Each wheel of a powered wheelchair turns on a sleeve around a fixed hub, and 200 sleeves are needed a year. Measured outward from the hub's mounting face, two sealed steel bearings 100 × 125 × 13 mm sit at 11 to 24 mm and 59 to 72 mm; two 3 mm rim discs, with a 141.5 mm bore and six 6.6 mm holes on a 160 mm circle, meet at 54.5 mm; a 141 mm drive plate with six 4.5 mm holes on a 133 mm circle bears at 83 mm, and the rim leaves 208 mm of diameter. The sleeve carries up to 980 N and 101 N m on wet paving, its bearings' outer rings turn with it, and the motor inside may warm it to 60 °C.

The sleeve joins drive plate, rim and bearings, so their seats must run true to each other. I turn it from thick 6061-T6 tube in two set-ups.

Aluminium outgrows the steel rings by 11.5 × 10⁻⁶ × 125 × 40 = 0.058 mm between 20 and 60 °C. The seats are therefore bored to 124.94 mm, 0.06 mm tight. That holds only a full-size ring: a normal 125 mm ring may be 0.018 mm small, and the press fit alone would leave it 0.058 + 0.018 − 0.06 = 0.016 mm loose at 60 °C, so that it would creep in its seat. I therefore also bond both outer rings in with a retaining compound for press fits. Even if the whole 980 N pulled one ring round, it would shear the bond by only 980 / (π × 125 × 13) = 0.19 N/mm², and such compounds hold over 10 N/mm². A land 3 mm high between them gives both rings a shoulder.

The 141 mm outside centres the rim discs. They rest against a flange 176 mm across and 10 mm thick, whose face lies at 51.5 mm, and six M6 threads go right through it. The outer end has an 8 mm wall, enough for six blind M4 threads with 2 mm of metal on each side. At peak torque each of these screws has to pass on 101 / 0.0665 / 6 = 253 N.

The part in CadQuery (millimetres):

```python
"""Hub sleeve."""

import math
import cadquery as cq

PITCH = {3: 0.5, 4: 0.7, 5: 0.8, 6: 1, 8: 1.25}


def sin(a):
    return math.sin(math.radians(a))


def cos(a):
    return math.cos(math.radians(a))


def tan(a):
    return math.tan(math.radians(a))


def polar(r, a):
    return r * cos(a), r * sin(a)


def core_depth(d, depth):
    """How deep the tap drill of a blind thread goes, without its point."""
    return depth + 2.5 * PITCH[d]


def blind_tapped(d, depth):
    """The cutter of a blind tapped hole, going down from the origin."""
    r = d / 2
    core = r - PITCH[d] / 2
    bottom = core_depth(d, depth)
    profile = [(0, 0.5), (r, 0.5), (r, -depth), (core, -depth), (core, -bottom), (0, -bottom - core / tan(59))]
    return cq.Workplane("XZ").polyline(profile).close().revolve(360, (0, 0, 0), (0, 1, 0))


HOUSING_L = 72
HOUSING_FLOOR = 11
WHEEL_BEARING = (100, 125, 13)  # 61820, clearance C3 for its tight outer ring
WHEEL_BEARING_Z = (HOUSING_FLOOR, HOUSING_L - WHEEL_BEARING[2])
OUTPUT_Z = 83
SLEEVE_OD, SLEEVE_FLANGE_D, SLEEVE_FLANGE_T = 141, 176, 10
SLEEVE_SCREWS = [polar(66.5, a) for a in range(30, 360, 60)]
WHEEL_MID = 54.5
RIM_T = 3
RIM_SCREWS = [polar(80, a) for a in range(0, 360, 60)]
SLEEVE_TIGHT = 0.06  # the outer rings are also bonded in, since a small one would come loose at 60 C
SLEEVE_SEAT, SLEEVE_WEB = (WHEEL_BEARING[1] - SLEEVE_TIGHT) / 2, WHEEL_MID - RIM_T
SLEEVE_PROFILE = [
    (SLEEVE_SEAT + 0.5, HOUSING_FLOOR),
    (SLEEVE_OD / 2, HOUSING_FLOOR),
    (SLEEVE_OD / 2, SLEEVE_WEB - SLEEVE_FLANGE_T),
    (SLEEVE_FLANGE_D / 2, SLEEVE_WEB - SLEEVE_FLANGE_T),
    (SLEEVE_FLANGE_D / 2, SLEEVE_WEB),
    (SLEEVE_OD / 2, SLEEVE_WEB),
    (SLEEVE_OD / 2, OUTPUT_Z - 0.5),
    (SLEEVE_OD / 2 - 0.5, OUTPUT_Z),
    (SLEEVE_SEAT + 0.5, OUTPUT_Z),
    (SLEEVE_SEAT, OUTPUT_Z - 0.5),
    (SLEEVE_SEAT, WHEEL_BEARING_Z[1]),
    (SLEEVE_SEAT - 3, WHEEL_BEARING_Z[1]),
    (SLEEVE_SEAT - 3, HOUSING_FLOOR + WHEEL_BEARING[2]),
    (SLEEVE_SEAT, HOUSING_FLOOR + WHEEL_BEARING[2]),
    (SLEEVE_SEAT, HOUSING_FLOOR + 0.5),
]

piece = cq.Workplane("XZ").polyline(SLEEVE_PROFILE).close().revolve(360, (0, 0, 0), (0, 1, 0))

rim_holes = (
    cq.Workplane("XY", origin=(0, 0, SLEEVE_WEB + 0.5))
    .pushPoints(RIM_SCREWS)
    .circle(6 / 2)
    .extrude(-(SLEEVE_FLANGE_T + 1))
)

screw_hole = blind_tapped(4, 9).val()
screw_holes = (
    cq.Workplane("XY", origin=(0, 0, OUTPUT_Z))
    .pushPoints(SLEEVE_SCREWS)
    .eachpoint(lambda loc: screw_hole.moved(loc), True)
)

result = piece.cut(rim_holes).cut(screw_holes)
```
